In a precision balance, this part lets the pan move only vertically and reduces its load to a force that a coil can hold, 6 N at most.

Datum: underside, on the load axis; y runs toward the fixed end.
- Pan support, on top at height 40 mm: M4 at x ±19, 3 mm dowels at x ±11.
- Chassis, below: M4 at x ±44, y 102.9 and 138.9; dowels at x ±46, y 120.9.
- Magnet unit, from below at y 120.9: register 61.94 mm, four M3 on a 70 mm circle, 30° off the x axis. Its coil hangs at height 23 from two M2.5 screws 12 mm apart in y.
- Weight hooks, on side faces at x ±24: M3 at height 17, dowels at 9 and 25.
- M5 thread below, on the axis.
- Emitter and photodiode in 5 mm barrels sense movement.
- Cover, on top at height 40: M3 at x ±18, y 120.9.
- Trim screw, upright in the lever: M3 at y 52.

Load 120 N, off axis by -13 to 67 mm in y and ±40 in x. Corner errors must be adjustable. 4,000 a year.

120 N against 6 N asks for a ratio of at least 20. I take 23, which leaves the coil 5.2 N.

Joints creep, so it is one milled block of 7075-T6. Each hinge is the web between two reamed 4 mm holes. At a 4.3 mm pitch the lever's webs are 0.3 mm thick and its short arm is 4.3 mm; the coil sits 98.9 mm from the pivot.

Four links in a V guide the receiver. Their hinges are 35.4 mm apart in height, and the coupling takes the load 17.7 mm from the axis, so each pair sees up to 120 x 49.3 / 35.4 = 167 N. A load at one side of the pan stresses them more, to an estimated 265 MPa: hence webs of 0.6 mm. A crosswise hinge in the coupling keeps side moments off the lever.

The upper links end 0.08 mm high, against corner error, on tongues that push and pull screws bend for the final trim.

The lever ends in a vane with a 0.4 mm slit for the light, between two stop pins 0.3 mm away.

The model, in CadQuery:

```python
"""Cell block. Here y starts at the lever's pivot, 22 mm from the load axis toward the fixed end."""

import math
import cadquery as cq

M3_CLEAR = 3.4
PRESS = 0.02
SLIP = 0.03
DOWEL_D = 3


def both(x, y):
    return [(-x, y), (x, y)]


CELL_H = 40
HINGE_D = 4
WEB = 0.3
LINK_WEB, CROSS_WEB = 0.6, 0.6  # 265 MPa with the whole load on one side of the pan
LINK_T = HINGE_D + LINK_WEB
SHORT_ARM, RATIO = HINGE_D + WEB, 23
COIL_Y = RATIO * SHORT_ARM
RECEIVER, RECEIVER_BACK, LINK_START, LINK_END, FLARE, WIDE_END, CELL_END = -29, -15, -10, 66, (70, 78), 124, 141
NOSE_HALF, LINK_HALF, TAIL_HALF, JAW_HALF, CHEEK, CHANNEL_HALF, SIDE_DEPTH = 24, 42, 52, 19, 10, 11, 12
WINDOW_END, CHANNEL_LAND = LINK_END + 4, 1.5  # the channel's walls start this far before the window's end, clear of the magnet's bore
SLOT, SLOT_STEPS, PIVOT_Z, COUPLING_Z, TOE_Z = 5, (20, 50), 23, 10, 7
BAR_Y, BAR_Z = (4.5, 11.5), (13, PIVOT_Z - SLOT / 2)
LEVER_W, LEVER_TOP, VANE_W, VANE_TAPER, VANE_END = 8, 31, 3, (110, 120), 133
JAW_TOP, TAIL_BAR = 36, 135
LINK_RISE, TONGUE_X, TONGUE_Y, TRIM_SLOT = 0.08, (30, 44.5), (81, 88), 3
PUSH_SCREWS, PULL_SCREWS, PULL_DEPTH = both(49, 120), both(49, 113), 19
COVER_SCREWS = both(18, COIL_Y)
EYE_Y, EYE_Z, EYE_D, SLIT, SLIT_DEPTH = 131, (PIVOT_Z + LEVER_TOP) / 2, 5, 0.4, 2.8
EYE_SEAT = JAW_HALF - 1
EYE_SEAT_D = 6.5
EYE_SCREWS = both((JAW_HALF + CHANNEL_HALF) / 2, EYE_Z)
STOP_D = 3
STOP_GAP = 0.3
STOPS_Z = (PIVOT_Z - STOP_GAP - STOP_D / 2, LEVER_TOP + STOP_GAP + STOP_D / 2)
LOAD_Y = (RECEIVER + RECEIVER_BACK) / 2
SUPPORT_SCREWS, SUPPORT_DOWELS = both(19, LOAD_Y), both(11, LOAD_Y)
CELL_SCREWS, CELL_DOWELS = both(44, COIL_Y - 18) + both(44, COIL_Y + 18), both(46, COIL_Y)
HOOK_SCREW_Z, HOOK_DOWELS_Z, TRIM_SCREW_Y, COIL_SCREW_PITCH = 17, (9, 25), 30, 12
THREAD_DEPTH, DOWEL_DEPTH = 7, 7.5
LINK_HINGES = [(y, z + rise * (z > LINK_T)) for y, rise in ((LINK_START + SLOT / 2, 0), (LINK_END, LINK_RISE)) for z in (0, LINK_T, CELL_H - LINK_T, CELL_H)]
PIVOT_HOLE = (SHORT_ARM / 2, PIVOT_Z)
COUPLING_HOLES = [(-k * SHORT_ARM / 2, z) for k in (1, 3) for z in (COUPLING_Z, PIVOT_Z)]
CROSS_HOLES = both((HINGE_D + CROSS_WEB) / 2, (COUPLING_Z + PIVOT_Z) / 2)
POT_D = 62
POT_PCD = 70
POT_SCREWS = [(POT_PCD / 2 * math.cos(a), POT_PCD / 2 * math.sin(a)) for a in map(math.radians, (30, 150, 210, 330))]
UNDER_THREADS = {5: [(0, LOAD_Y)], 4: CELL_SCREWS, 3: [(x, COIL_Y + y) for x, y in POT_SCREWS]}


def outline(points):
    """A sketch through points (x, y); a third number rounds that corner."""
    corners = [p[:2] for p in points]
    sketch = cq.Sketch().polygon([*corners, corners[0]])
    for x, y, radius in (p for p in points if len(p) == 3):
        sketch = sketch.vertices(cq.selectors.NearestToPointSelector((x, y, 0))).fillet(radius).reset()
    return sketch


def prism(points, z, height):
    return cq.Workplane("XY", origin=(0, 0, z)).placeSketch(outline(points)).extrude(height)


def stroke(plane, points, width, depth):
    """What a round tool of this width covers on its way through the points."""
    tool = plane
    for (x0, y0), (x1, y1) in zip(points, points[1:]):
        length, angle = math.hypot(x1 - x0, y1 - y0), math.degrees(math.atan2(y1 - y0, x1 - x0))
        tool = tool.moveTo((x0 + x1) / 2, (y0 + y1) / 2).slot2D(length + width, width, angle).extrude(depth)
    return tool


def mirrored(half):
    return half + [(-x, *rest) for x, *rest in reversed(half)]


def rod(places, d, z0, z1):
    return cq.Workplane("XY", origin=(0, 0, z0)).pushPoints(places).circle(d / 2).extrude(z1 - z0)


def cheek(y, *radius, inside=CHEEK):
    """A point on the inner face of the V that the links and the carrier's beams form."""
    return (NOSE_HALF - inside + (y - LINK_START) * (LINK_HALF - NOSE_HALF) / (LINK_END - LINK_START), y, *radius)


def cell_plan():
    return mirrored([(NOSE_HALF, RECEIVER, 2), (NOSE_HALF, LINK_START, 8.2), cheek(FLARE[0], 8.2, inside=0), (TAIL_HALF, FLARE[1], 2), (TAIL_HALF, WIDE_END, 2),
                     (JAW_HALF, WIDE_END, 8.2), (JAW_HALF, CELL_END, 2)])


def cell_pockets():
    """Each pocket's outline and floor, from below and from above."""
    large, small = 4.2, 3.2
    strip, front = LEVER_W / 2, cheek(RECEIVER_BACK, large)
    toe = [(strip, -SHORT_ARM / 2), (strip, RECEIVER_BACK, large), front]

    def tail(end):
        return [cheek(WINDOW_END, large), (2 * CHANNEL_HALF, WINDOW_END, large), (CHANNEL_HALF, WINDOW_END - CHANNEL_LAND), (CHANNEL_HALF, end, large)]

    window = mirrored([front, *tail(CELL_END + 10)])
    lever = mirrored([(strip, -1.5 * SHORT_ARM), (strip, VANE_TAPER[0]), (VANE_W / 2, VANE_TAPER[1], 10), (VANE_W / 2, VANE_END)])
    below = {"under the crossbar": (mirrored([*toe, cheek(BAR_Y[1] + 6, large)]), BAR_Z[0]),
             "behind the coupling": (mirrored([*toe, cheek(BAR_Y[0], small)]), PIVOT_Z),
             "under the lever": (mirrored([cheek(BAR_Y[1], large), *tail(TAIL_BAR)]), PIVOT_Z)}
    above = {"over the lever": (window, LEVER_TOP),
             "before the coupling": (mirrored([front, cheek(-1.5 * SHORT_ARM, large)]), TOE_Z),
             "round the lever": (window, BAR_Z[1])}
    return below, above, lever


def cell_slots():
    """The slots that free links, crossbar, tongues and their arms from the carrier: centre lines (y, z), by the x of their floor."""
    low, high, first, last = LINK_T + SLOT / 2, CELL_H - LINK_T - SLOT / 2, LINK_START + SLOT / 2, -(SHORT_ARM + SLOT) / 2
    behind, under, steps = BAR_Y[1] + SLOT / 2, BAR_Z[0] - SLOT / 2, (*SLOT_STEPS, LINK_END)
    return {SIDE_DEPTH: [[(steps[0], low), (first, low), (first, high), (steps[0], high)], [(last, high), (last, low)],
                         [(last, under), (behind, under)], [(behind, low), (behind, PIVOT_Z), (3.5, PIVOT_Z)]],
            **{math.floor(cheek(start - SLOT / 2)[0] * 2) / 2: [[(start, z), (end, z)] for z in (low, high)] for start, end in zip(steps, steps[1:])},
            TONGUE_X[0]: [[(LINK_END, high), (TONGUE_Y[1], high)]], TONGUE_X[1]: [[(TONGUE_Y[1], high), (WIDE_END + SLOT, high)]]}


def trim_slots():
    """Centre lines (x, y) of the slots from above, on both sides of each tongue."""
    return [[(s * x, y) for y in ends] for s in (-1, 1) for x, ends in zip(TONGUE_X, ((LINK_END, TONGUE_Y[1]), (TONGUE_Y[0], WIDE_END + TRIM_SLOT)))]


def make_cell():
    """Receiver, four links, coupling, lever and carrier in one piece; each hinge is the web between two reamed holes.
    The coupling's third, crosswise hinge keeps the moment of an off-centre load from the lever."""
    below, above, lever = cell_pockets()
    cell = prism(cell_plan(), 0, CELL_H)
    cell = cell.cut(cq.Workplane("XY", origin=(0, WIDE_END, JAW_TOP)).box(2 * TAIL_HALF, CELL_END, CELL_H, centered=(True, False, False)))
    for points, floor in below.values():
        cell = cell.cut(prism(points, 0, floor))
    for name, (points, floor) in above.items():
        pocket = prism(points, floor, CELL_H)
        if name == "round the lever":
            pocket = pocket.cut(prism(lever, floor, CELL_H))
        cell = cell.cut(pocket)
    cell = cell.cut(rod([(0, COIL_Y)], POT_D, 0, PIVOT_Z))
    for path in trim_slots():
        cell = cell.cut(stroke(cq.Workplane("XY", origin=(0, 0, CELL_H - LINK_T - 1)), path, TRIM_SLOT, CELL_H))
    # From the sides: slots, hinges, the hooks' holes, the light's bores and the stops
    for side in (1, -1):
        for floor, paths in cell_slots().items():
            for path in paths:
                cell = cell.cut(stroke(cq.Workplane("YZ", origin=(side * floor, 0, 0)), path, SLOT, side * TAIL_HALF))
        for d, places, floor in ((HINGE_D, [*LINK_HINGES, PIVOT_HOLE], SIDE_DEPTH), (3, [(LOAD_Y, HOOK_SCREW_Z)], NOSE_HALF - THREAD_DEPTH),
                                 (DOWEL_D - PRESS, [(LOAD_Y, z) for z in HOOK_DOWELS_Z], NOSE_HALF - DOWEL_DEPTH - 1),
                                 (EYE_D, [(EYE_Y, EYE_Z)], CHANNEL_HALF - 1), (EYE_SEAT_D, [(EYE_Y, EYE_Z)], EYE_SEAT),
                                 *[(STOP_D - PRESS, [(EYE_Y, z) for z in STOPS_Z], CHANNEL_HALF - 1)] * (side > 0)):
            cell = cell.cut(cq.Workplane("YZ", origin=(side * floor, 0, 0)).pushPoints(places).circle(d / 2).extrude(side * TAIL_HALF))
    cell = cell.cut(cq.Workplane("YZ").pushPoints(COUPLING_HOLES).circle(HINGE_D / 2).extrude(TAIL_HALF, both=True))
    cell = cell.cut(cq.Workplane("XZ").pushPoints(CROSS_HOLES).circle(HINGE_D / 2).extrude(-RECEIVER))
    cell = cell.cut(cq.Workplane("XZ", origin=(0, CELL_END, 0)).pushPoints(EYE_SCREWS).circle(1.5).extrude(CELL_END - EYE_Y))
    cell = cell.cut(cq.Workplane("XY", origin=(0, VANE_END, EYE_Z)).box(LEVER_W, 2 * SLIT_DEPTH, SLIT))
    # Upright holes; the M5 takes the hook for weighing below
    for d, places in UNDER_THREADS.items():
        cell = cell.cut(rod(places, d, 0, 2 * d + 2))
    cell = cell.cut(rod(CELL_DOWELS, DOWEL_D + SLIP, 0, DOWEL_DEPTH))
    for d, places, depth in ((4, SUPPORT_SCREWS, 10), (DOWEL_D - PRESS, SUPPORT_DOWELS, DOWEL_DEPTH), (3, COVER_SCREWS + PUSH_SCREWS, THREAD_DEPTH),
                             (3, PULL_SCREWS, PULL_DEPTH), (M3_CLEAR, PULL_SCREWS, LINK_T + 1)):
        cell = cell.cut(rod(places, d, CELL_H - depth, CELL_H))
    cell = cell.cut(rod([(0, TRIM_SCREW_Y)], 3, PIVOT_Z, LEVER_TOP))
    cell = cell.cut(rod([(0, COIL_Y - COIL_SCREW_PITCH / 2), (0, COIL_Y + COIL_SCREW_PITCH / 2)], 2.7, PIVOT_Z, LEVER_TOP))
    return cell


result = make_cell()
```
